We need the right-hand side sheet of a grinder's cabinet, from 122 to 1715 mm above the floor. Its datum is its outer face, at the middle of the cabinet's depth.

Two frame posts stand behind it, their axes 35 mm inboard. Their front and back sides, 263 mm from the middle, have M5 threads at heights of 242, 707, 1177 and 1642 mm. The welded frame may be a little out of true. The front and rear fascias go on later, meet the panel at ±266 mm and should hide its screws. The roof drops in between the side panels, level with their tops.

Two frame sills cross the line of these seams low down. They end 10 mm behind the datum face, and their tops are at 177 mm.

A 60 mm fan with a 57 mm bore and four M4 screws on a 50 mm square cools the electrics. It sits 166 mm forward of the middle, at 1597 mm. Mains wiring lies behind the panel, so a strap must earth it to the frame. The strap's M5 weld stud stands on the inner face, 118 mm forward of the middle, at 1540 mm. There is no other load. Build rate: 40 a year.

Hidden screws call for flanges that turn in round the posts. The panel is 2 mm DC01, laser-cut and bent to a shallow U, 532 mm across, with a 50 mm flange at each side. The screw line is 35 mm in, which leaves 15 mm of flange beyond it. The flanges also stiffen a sheet almost 1.6 m high.

Their inner faces stand 1 mm off the posts. Washers fill that gap at each screw, and the 6.5 mm holes leave 0.75 mm round an M5, so a frame slightly out of true does not pull the panel crooked.

At the bottom the flanges would run into the sills. They are cut back there to 9 mm from the outer face, up to a height of 183 mm. That clears the sills' ends by 1 mm and their tops by 6 mm.

The fan's opening is 57 mm, its full bore, so the sheet does not throttle it. The panel is powder-coated. Paint would insulate it from the frame, so the earth stud is welded on first and masked, with the sheet round its foot. The stud is a bought piece and is not in the program below.

The part in CadQuery (millimetres):

```python
"""Right panel."""

import cadquery as cq

CLEAR = {3: 3.4, 4: 4.5, 5: 5.5, 6: 6.6, 8: 9, 12: 13.5}  # clearance holes
WIDTH, DEPTH, HEIGHT = 860, 630, 1715
SKIRT_Z = 122  # lower edge of the skin
SKIN = 2
FASCIA_D = 49
SEAM_Y = DEPTH / 2 - FASCIA_D
PANEL_FLANGE = 50
FAN_Y = -166
FAN_Z = 1597
FAN_HOLES = 50
FAN_BORE = 57
TUBE = 50
POST_X = 395
FOOT_PLATE_Z, PLATE_T = 115, 12
SILL_Z = FOOT_PLATE_Z + PLATE_T + TUBE / 2
POST_L = 1530
POST_Z = SILL_Z + TUBE / 2 + POST_L / 2
SIDE_SCREWS = (-700, -235, 235, 700)


def side_panel():
    """Its outer face lies on x = 0 and looks to +x."""
    base = cq.Workplane("XY", origin=(-PANEL_FLANGE, 0, SKIRT_Z))
    low_mid = (False, True, False)
    height = HEIGHT - SKIRT_Z
    outer = base.box(PANEL_FLANGE, 2 * SEAM_Y, height, centered=low_mid).edges("|Z and >X").fillet(2 * SKIN)
    inner = (
        base.box(PANEL_FLANGE - SKIN, 2 * (SEAM_Y - SKIN), height, centered=low_mid)
        .edges("|Z and >X")
        .fillet(SKIN)
    )
    notch = base.box(PANEL_FLANGE - 9, DEPTH, SILL_Z + TUBE / 2 + 6 - SKIRT_Z, centered=low_mid)  # clears the sills
    screws = (
        cq.Workplane("XZ", origin=(0, DEPTH / 2, 0))
        .pushPoints([(POST_X - WIDTH / 2, POST_Z + z) for z in SIDE_SCREWS])
        .circle(6.5 / 2)
        .extrude(DEPTH)
    )
    return outer.cut(inner).cut(notch).cut(screws)


fan = cq.Workplane("YZ", origin=(0, FAN_Y, FAN_Z))
panel = (
    side_panel()
    .cut(fan.circle(FAN_BORE / 2).extrude(-SKIN))
    .cut(fan.rarray(FAN_HOLES, FAN_HOLES, 2, 2).circle(CLEAR[4] / 2).extrude(-SKIN))
)

result = panel
```
